The top of a robot's electronics housing needs a removable lid. Datum: the centre of the housing's top; x along, y across.

- The opening is 700 x 275.2 mm. Its corners are cut at 45 degrees, on the lines where |x| + |y| = 466.
- A ledge lies 2 mm below the housing's top edge, open inside over 656 x 232 mm. It has M4 threads at x ±338, y ±97, and at x -202, 0 and 202, y ±124.
- A lidar, 103 mm across, stands on its own mast through the middle. The lid must lift off over it without touching.
- The lidar's plug stands out from its side to x -85.5, y 0, and its 6 mm cable turns back and runs down through the lid at about x -70. The plug is unscrewed before the pedestal and the lid come off.
- A pedestal with a foot of 210 x 232 mm stands on the lid around the lidar. Its M5 screws, at x ±91, y ±123, reach threads in the ledge.
- The lid should lie flush, and staff remove it for service.
- 200 a year.

Everything the lid mates with is flat, so it stays a flat sheet: 2 mm 5052, which lies flush on the ledge, laser cut and coated. It follows the opening with 0.6 mm of gap, which makes it 698.8 x 274 mm, with its eight corners rounded to 3 mm.

The middle has a square hole of 170 mm. That lets the lidar's cable through and, with its plug off, leaves 33 mm around the lidar when the lid is lifted, and the pedestal's foot still covers the hole by 20 mm in length and 31 mm in width.

Ten 4.5 mm holes take the M4 screws. Four 5.5 mm holes let the pedestal's screws through to the ledge, so the pedestal clamps the lid there as well.

CAD program (CadQuery, mm):

```python
"""Lid. z = 0 is its underside, which lies on the ledge, 2 mm below the housing's top."""

import math
import cadquery as cq

SHELL_L = 704
SHELL_W = 330
SHELL_T = 2
NOSE, SHOULDER = 48, 26  # chamfers: corners and lower ends, long top edges
LID_T = 2
LID_GAP = 0.6
LID_OPENING = 170
LID_SCREWS = [(x, y) for x in (-338, 338) for y in (-97, 97)] + [(x, y) for x in (-202, 0, 202) for y in (-124, 124)]
PEDESTAL_SCREWS = [(x, y) for x in (-91, 91) for y in (-123, 123)]
CLEAR = {3: 3.4, 4: 4.5, 5: 5.5, 6: 6.6, 8: 9}


def inset(points, margins):
    """A counter-clockwise outline with each edge moved in by its own margin."""
    lines = []
    for a, b, margin in zip(points, points[1:] + points[:1], margins):
        nx, ny = (a[1] - b[1]) / math.dist(a, b), (b[0] - a[0]) / math.dist(a, b)
        lines.append((nx, ny, nx * a[0] + ny * a[1] + margin))
    return [((c * e - b * f) / (a * e - b * d), (a * f - c * d) / (a * e - b * d)) for (a, b, c), (d, e, f) in zip(lines[-1:] + lines, lines)]


def top_outline(gap, side):
    """The enclosure's top opening, gap inside the end walls and side inside the top edges."""
    x, y, cut = SHELL_L / 2, SHELL_W / 2 - SHOULDER, NOSE - SHOULDER
    corners = [(x, cut - y), (x, y - cut), (x - cut, y), (cut - x, y), (-x, y - cut), (-x, cut - y), (cut - x, -y), (x - cut, -y)]
    return inset(corners, [SHELL_T + gap, SHELL_T + gap, side, SHELL_T + gap] * 2)


opening = cq.Sketch().rect(LID_OPENING, LID_OPENING).vertices().fillet(10)

lid = (
    cq.Workplane("XY")
    .polyline(top_outline(LID_GAP, SHELL_T / math.sqrt(2) + LID_GAP))
    .close()
    .extrude(LID_T)
    .edges("|Z")
    .fillet(3)
    .faces(">Z")
    .workplane(origin=(0, 0, LID_T))
    .placeSketch(opening)
    .cutThruAll()  # under the pedestal
    .pushPoints(LID_SCREWS)
    .hole(CLEAR[4])
    .pushPoints(PEDESTAL_SCREWS)
    .hole(CLEAR[5])
)

result = lid
```
